- Holds the ball that stops room air from running back into a vacuum pump, and carries the outlet flange.
- Heights are down from the outlet flange's seat:
  - flange: 36 mm shoulder, M28 × 1.5 shank 12 mm long, sealed by a 28 × 2 mm O-ring under the shoulder; a star across the shank's tip stops the ball;
  - silencer: a level stainless tube, 50.8 mm outside, with its top at 8.2 mm and its inner floor at 57.5 mm; the body is joined to it gas-tight.
- Ball: rubber, 16 mm. Gas lifts it and its weight alone closes it.
- Flow: 500 L/min upward, warm and damp.
- The flange may be pulled with 200 N in any direction, 33 mm above its seat.
- Needed: 300 a year.

Thread, guide and seat must share one axis or the ball closes crooked, so all three are bored in one chucking from stainless bar. Stainless welds to the silencer and bears the damp.

The ball rests on the mouth of a 12 mm throat, and a 90° cone leads it there. The guide is 16.5 mm wide, so the ball drops freely with 0.25 mm a side. It rises 6.7 mm to the star.

In so close a guide the ball would block the gas. Four 8 mm flutes, plunged round the guide, carry it past: outside the guide they have 134 mm², more than the throat's 113 mm².

The body is 36 mm across, like the flange's shoulder, and 35 mm long. The thread is 15 mm deep for the 12 mm shank. Round its mouth a recess of 33.2 × 1.5 mm squeezes the O-ring by 25%. This is the thinnest section, and the 200 N pull bends it with only 200 × 34.5 / 1,267 mm³ = 5.4 MPa.

CAD program (build123d, mm):

```python
"""Check valve body. Welded through the top of the silencer; the gas passes the lifted ball in four flutes. z = 0 is the body's lower end, 35 under the flange's seat, and z points up"""

from build123d import *

BELOW = (Align.CENTER, Align.CENTER, Align.MAX)
RING_DEPTH = 1.5
RING_ROOM = 5.2
PORT_SEAT_Z = 282
PORT_D = 36
PORT_THREAD = 28
PORT_PITCH = 1.5
PORT_SHANK = 12
PORT_SOCKET, PORT_CORE = PORT_SHANK + 3, PORT_SHANK + 6  # depths of the thread and of its core hole
VALVE_Z = 247
VALVE_BORE = 12
BALL_D = 16
FLUTES, FLUTE_D, FLUTE_SPAN, VALVE_THROAT = [(9, 0), (0, 9), (-9, 0), (0, -9)], 8, (6, PORT_SEAT_Z - VALVE_Z - PORT_CORE), 3


def outline(plane, *points):
    """A polygon; a third number rounds that corner."""
    with BuildSketch(plane) as sketch:
        Polygon(*[p[:2] for p in points], align=None)
        for u, v, r in (p for p in points if len(p) > 2):
            fillet(sketch.vertices().sort_by_distance((u, v, 0))[0], r)
    return sketch.sketch


def turned(*points, mode=Mode.ADD):
    """Revolves a profile of radius and height about z."""
    revolve(outline(Plane.XZ, *points), Axis.Z, mode=mode)


def bore(places, d, depth):
    """Flat-bottomed or through holes, sunk from each place against its z."""
    with Locations(*places):
        Cylinder(d / 2, depth, align=BELOW, mode=Mode.SUBTRACT)


def port_socket(top):
    """The profile of the socket for the flange's shank, with the recess of its O-ring, from the rim to the core hole's floor"""
    r, recess, core = PORT_THREAD / 2, (PORT_THREAD + RING_ROOM) / 2, (PORT_THREAD - PORT_PITCH) / 2
    return ((PORT_D / 2, top - 0.3), (PORT_D / 2 - 0.3, top), (recess, top), (recess, top - RING_DEPTH), (r, top - RING_DEPTH), (r, top - PORT_SOCKET),
            (core, top - PORT_SOCKET), (core, top - PORT_CORE))


def ball_seat(ball_d, throat_d, throat_l, top):
    """The profile from the top of a ball's guide, down its 90 degree cone and through the throat, to the throat's lower end at z = 0."""
    guide, r = ball_d / 2 + 0.25, throat_d / 2
    return (guide, top), (guide, throat_l + guide - r), (r, throat_l), (r, 0)


foot, floor = FLUTE_SPAN
with BuildPart() as body:
    turned((PORT_D / 2 - 3, 0), (PORT_D / 2, 3), *port_socket(PORT_SEAT_Z - VALVE_Z), *ball_seat(BALL_D, VALVE_BORE, VALVE_THROAT, floor))
    bore([(*p, floor) for p in FLUTES], FLUTE_D, floor - foot)

result = body.part
```
